Plastic side covers on a home battery snap on at their rear corners, where the battery's body has nothing for them to hold, and 160,000 catches a year must bridge that gap at upper and lower corners, left and right. The body offers two M4 threads on flat seats, one 12 mm above the other; measured from the lower one at an upper corner, the cover's hook catches upward under an edge 22.1 mm higher and 22.7 mm further back, and the right-hand cover also has an M4 screw 4 mm higher and 46 mm further back. The hook's arm is 9.1 mm wide and 2 mm thick with a 2.5 mm barb, has 1.9 mm between barb and shoulder and lets go at about 11 N; the house wall is at least 63 mm behind the threads, and the place gets hosed.

All the interfaces lie in one plane, so the catch is a flat plate, blanked and pierced in one stroke from mild steel S235. Being flat, it can be turned over, and one part serves all four corners. Zinc plating protects it from hose water.

The plate is 1.9 mm thick to fit between the hook's barb and shoulder. It measures 60 x 36 mm and ends 10 mm short of the nearest wall.

The hook's window is 10 x 5.5 mm: close on the arm's 9.1 mm width, but high enough for arm and barb, 4.5 mm together, to pass as the arm bends. The cover's screw has a tapped M4 hole, whose 1.9 mm gives 2.7 turns. That is enough for a cover and saves a nut that nobody could reach.

The plate overhangs its two screws. A pull of 11 N at 22.7 mm bends the section through their holes, 27 x 1.9 mm, at 250 / 16.2 = 15 MPa.

CAD program (CadQuery, mm):

```python
"""Cover catch. Takes the hook at a cover's rear corner, and the right cover's screw; turned over, it serves the lower corner.

Drawn as it lies at the right-hand upper corner, seen from outside: x runs back toward the house wall, y up, and the face z = 0 lies on the seats.
The lower thread is at x = -38, y = 144. Places listed as y, z count that z forward, so x = -z.
"""

import math
import cadquery as cq

CLEAR = {3: 3.4, 4: 4.5, 5: 5.5, 6: 6.6}  # clearance holes
VENT_PITCH = (7.2, 28.5)
VENT_Z = 76.5
HOOK = (2.5, 10)
HOOK_PLAY = 0.1
HOOK_WINDOW = (HOOK[1], 5.5, 1)  # close on the hook's width, with room for it to bend
REAR_HOOKS = [(y, VENT_Z - 8.5 * VENT_PITCH[0]) for y in (-166, 166)]  # y, z
REAR_WINDOWS = [(y - math.copysign(HOOK_WINDOW[1] / 2 - HOOK_PLAY, y), z) for y, z in REAR_HOOKS]
CATCH_Y, CATCH_Z, CATCH_SCREWS, COVER_SCREW = (137, 173), (-15, 45), [(144, 38), (156, 38)], (148, -8)
BRACKET_T = 1.9
BRACKET_R = 4


def plate(w, h, r, x, y):
    return (
        cq.Workplane("XY", origin=(x, y, 0))
        .box(w, h, BRACKET_T, centered=(True, True, False))
        .edges("|Z")
        .fillet(r)
    )


(y0, y1), (z0, z1), (window_y, window_z) = CATCH_Y, CATCH_Z, REAR_WINDOWS[1]

result = (
    plate(z1 - z0, y1 - y0, BRACKET_R, -(z0 + z1) / 2, (y0 + y1) / 2)
    .cut(plate(*HOOK_WINDOW, -window_z, window_y))
)
for d, at in ((CLEAR[4], CATCH_SCREWS), (4, [COVER_SCREW])):
    result = (
        result.faces(">Z")
        .workplane(origin=(0, 0, 0))
        .pushPoints([(-z, y) for y, z in at])
        .hole(d)
    )
```
